- Holds one of the two post insulators that carry a transformer's neutral bar above a steel clamp tube.
- Datum: the tube's top face and its outer wall. The tube is 50 wide, with corners of R7.5.
- The post lies level and points outward. Its axis is 35 above the tube's top, and its back end stands 7 inboard of the outer wall.
- That end is a flat of 30 diameter with an M10 thread in the middle. Its bolt comes from the core side.
- The post is 50 long, and the 6 thick bar hangs on its far end. The bar weighs 3.8 kg, shared by two posts. Doubled for a jerk in lifting, that is 37 N on each.
- Flexible links keep cable pull off the bar. A short circuit may still push the post along its axis; that force is not known yet.
- Open, dry indoor room at up to 40 °C; 600 needed a year.

All that is needed is an upright face with one hole, so the bracket is a flat plate standing on edge, laser-cut from 5 mm S235 and welded to the tube. Folding a foot on it would add a step and bolts for nothing.

The plate is 40 wide, which leaves 5 mm on each side of the post's 30 mm seat. It is 60 high with the 11 mm hole at 35, so 10 mm of steel stands above the seat. The top corners are cut off by 8.

The bar's weight acts 55.5 mm from the middle of the plate. At the weld that gives 37 x 55.5 / 167 mm³ = 12 MPa. The rest is reserve for a short circuit: a push of 480 N along the post, 35 mm up, would bring 480 x 35 / 167 = 100 MPa.

The model, in OpenSCAD:

```openscad
// Neutral bracket. It stands on the tube's top face, z = 0; x = 0 is the middle of the plate, 9.5 inboard of the tube's outer wall.
// UPPER_CLAMP_Z (the tube's middle) and NEUTRAL_POST_Z (the post's axis) are heights above the floor.

$fn = 96;

PLATE_T = 5;
TUBE_H = 100;
UPPER_CLAMP_Z = 730;
CLAMP_TOP = UPPER_CLAMP_Z + TUBE_H / 2;
NEUTRAL_POST_Z = 815;
BRACKET_W = 40;
BRACKET_H = 60;
BRACKET_CORNER = 8;
thickness = PLATE_T;
width = BRACKET_W;
height = BRACKET_H;
corner = BRACKET_CORNER;
hole = 11;  // M10 clearance
hole_z = NEUTRAL_POST_Z - CLAMP_TOP;

module outline() {
    difference() {
        polygon([
            [-width / 2, 0],
            [width / 2, 0],
            [width / 2, height - corner],
            [width / 2 - corner, height],
            [-width / 2 + corner, height],
            [-width / 2, height - corner]
        ]);
        translate([0, hole_z])
            circle(d = hole);
    }
}

rotate([90, 0, 90])
    linear_extrude(height = thickness, center = true)
        outline();
```
